This is the tubular housing of a 2 hp motor. Measure from its front end; angles run anticlockwise seen from there, and 90 degrees is up.

The end shields have 168.2 mm rims, 232 mm apart, and 162.75 mm spigots that enter 14 mm at the front and 6 mm at the rear. Four long bolts pull them together. The stator, 162.9 mm across, must stop at 77 to 177 mm and hold 24 N m.

These pass through the wall:
- a grease nipple (90 degrees, 6 mm) and an M8 plug (284 degrees, 5 mm)
- a 12 mm lead grommet (180 degrees, 210.5 mm)
- two M5 nuts with 6.9 mm collars (170 and 190 degrees, 190 mm)
- four 2.3 mm drive screws of the rating plate (123.5, 134.5, 172.5 and 183.5 degrees, 77 mm); their holes go through, but the screws reach only 2.44 mm deep

A sheet steel foot is welded on underneath (242 to 298 degrees, 60.3 to 212.7 mm).

Cooling air leaves near the front, low on both sides, where no 12 mm finger may enter. The front spigot stands back there, to about 157 mm across, and lets it out. Condensate must get out. 3,000 a year.

A tube rolled from 3.42 mm S235 sheet and seam welded gives the 168.2 mm outside. Slots are laser-cut while the sheet is flat.

The raw bore is 161.36 mm. It is bored to 162.8 mm for the seats, 177 mm deep from the front and 7 mm from the rear. The front cut ends in a shoulder 0.72 mm high, against which the stator is pressed, so its depth needs no measuring. Both mouths have a 0.5 mm lead-in.

The wall left round the stator is 2.7 mm. The 0.1 mm press fit stretches it by at most 0.1/162.8, or about 126 MPa, below the steel's 235 MPa.

Three vents a side, 11 mm high and 22.5 mm long, open to the front end, as do the 11 mm notches for nipple and plug. A 6 mm drain lies at the bottom on each side of the stator, because the pressed-in core dams the bottom of the tube.

The part in FreeCAD (millimetres):

```python
"""Motor frame. Rolled, welded, sized on a mandrel and then bored; its origin is on its front end."""

import math
import FreeCAD as App
import Part
from FreeCAD import Vector

WELD_NUT_HOLE = 7
FRAME_D, FRAME_FRONT, FRAME_LONG = 168.2, -3, 232
FRAME_SHEET = 3.42
FRAME_BORE = 162.8
FRAME_LEAD_IN = 0.5
FRAME_R = FRAME_D / 2
FRAME_RAW, FRAME_REAR_SEAT = FRAME_D - 2 * FRAME_SHEET, 7  # between the stator and the rear shield's seat it stays as the mandrel sizes it
FRAME_SEAM, DRAIN_HOLE, DRAINS_AT = 258, 6, (-52, -222)  # the seam lies under the foot, beside a drain at the lowest point on each side of the core
RATING_AT = -80
RATING_MID = 153.5
RATING_PINS = (-30, -19, 19, 30)  # degrees from the plate's middle
DRIVE_SCREW_HOLE = 2.2
VENTS, VENT_HIGH, VENT_LONG, VENT_CORNER = (4.5, 17, 29.5), 11, 22.5, 1.5  # degrees under the shaft line
VENT_ANGLES = [angle for below in VENTS for angle in (360 - below, 180 + below)]
FRONT_NIPPLE_AT = -9
REAR_NIPPLE_ANGLE = 104
NIPPLE_ROOM = 11
RELIEF_ANGLE = REAR_NIPPLE_ANGLE + 180
CORE_FRONT = -80
CORE_LONG = 100
BOX_AT = -193
LEAD_HOLE_X = -20.5
LEAD_HOLE = 12
BOX_SCREW_ANGLES = (170, 190)


def polar(r, angle):
    return r * math.cos(math.radians(angle)), r * math.sin(math.radians(angle))


def radial(angle, r, z):
    """A placement on a cylinder about Z that looks outward; its X lies along the shaft."""
    along, outward = Vector(0, 0, 1), Vector(*polar(1, angle), 0)
    return App.Placement(Vector(*polar(r, angle), z), App.Rotation(along, outward.cross(along), outward, "ZXY"))


CORE_STOP = FRAME_FRONT - CORE_FRONT + CORE_LONG  # depth of the shoulder that the stator is pressed against
LEAD_SEAT = radial(180, FRAME_R, BOX_AT + LEAD_HOLE_X - FRAME_FRONT)
BOX_SEATS = [radial(angle, FRAME_R, BOX_AT - FRAME_FRONT) for angle in BOX_SCREW_ANGLES]
RATING_SEATS = [radial(RATING_MID + angle, FRAME_R, RATING_AT - FRAME_FRONT) for angle in RATING_PINS]
DRAIN_SEATS = [radial(270, FRAME_R, station - FRAME_FRONT) for station in DRAINS_AT]


def frame_notches():
    """The vent slots and the notches round the grease nipple and the relief plug, open to the front end."""
    deep = 2 * FRAME_SHEET
    vent = Part.makeBox(2 * VENT_LONG, VENT_HIGH, 2 * deep, Vector(-VENT_LONG, -VENT_HIGH / 2, -deep))
    vent = vent.makeFillet(VENT_CORNER, [e for e in vent.Edges if e.BoundBox.ZLength > deep])

    h, r = FRAME_FRONT - FRONT_NIPPLE_AT, NIPPLE_ROOM / 2
    a, b, c, d = Vector(-h, -r, -deep), Vector(h, -r, -deep), Vector(h, r, -deep), Vector(-h, r, -deep)
    slot = Part.Wire([
        Part.LineSegment(a, b).toShape(),
        Part.Arc(b, Vector(h + r, 0, -deep), c).toShape(),
        Part.LineSegment(c, d).toShape(),
        Part.Arc(d, Vector(-h - r, 0, -deep), a).toShape(),
    ])
    notch = Part.Face(slot).extrude(Vector(0, 0, 2 * deep))

    vents = [vent.transformed(radial(angle, FRAME_R, 0).toMatrix()) for angle in VENT_ANGLES]
    notches = [notch.transformed(radial(angle, FRAME_R, 0).toMatrix()) for angle in (90, RELIEF_ANGLE)]
    return vents + notches


bore_r, raw_r = FRAME_BORE / 2, FRAME_RAW / 2
profile = Part.makePolygon([Vector(r, 0, z) for r, z in (
    (FRAME_R, 0),
    (FRAME_R, -FRAME_LONG),
    (bore_r + FRAME_LEAD_IN, -FRAME_LONG),
    (bore_r, -FRAME_LONG + FRAME_LEAD_IN),
    (bore_r, -FRAME_LONG + FRAME_REAR_SEAT),
    (raw_r, -FRAME_LONG + FRAME_REAR_SEAT),
    (raw_r, -CORE_STOP),
    (bore_r, -CORE_STOP),
    (bore_r, -FRAME_LEAD_IN),
    (bore_r + FRAME_LEAD_IN, 0),
    (FRAME_R, 0),
)])
frame = Part.Face(profile).revolve(Vector(0, 0, 0), Vector(0, 0, 1), 360)
frame = frame.rotated(Vector(0, 0, 0), Vector(0, 0, 1), FRAME_SEAM)
frame = frame.cut(frame_notches())

holes = []
for seats, d in (([LEAD_SEAT], LEAD_HOLE), (BOX_SEATS, WELD_NUT_HOLE), (RATING_SEATS, DRIVE_SCREW_HOLE), (DRAIN_SEATS, DRAIN_HOLE)):
    hole = Part.makeCylinder(d / 2, 2 * FRAME_SHEET, Vector(0, 0, -2 * FRAME_SHEET))
    holes += [hole.transformed(seat.toMatrix()) for seat in seats]
frame = frame.cut(holes)

result = frame
Part.show(result)
```
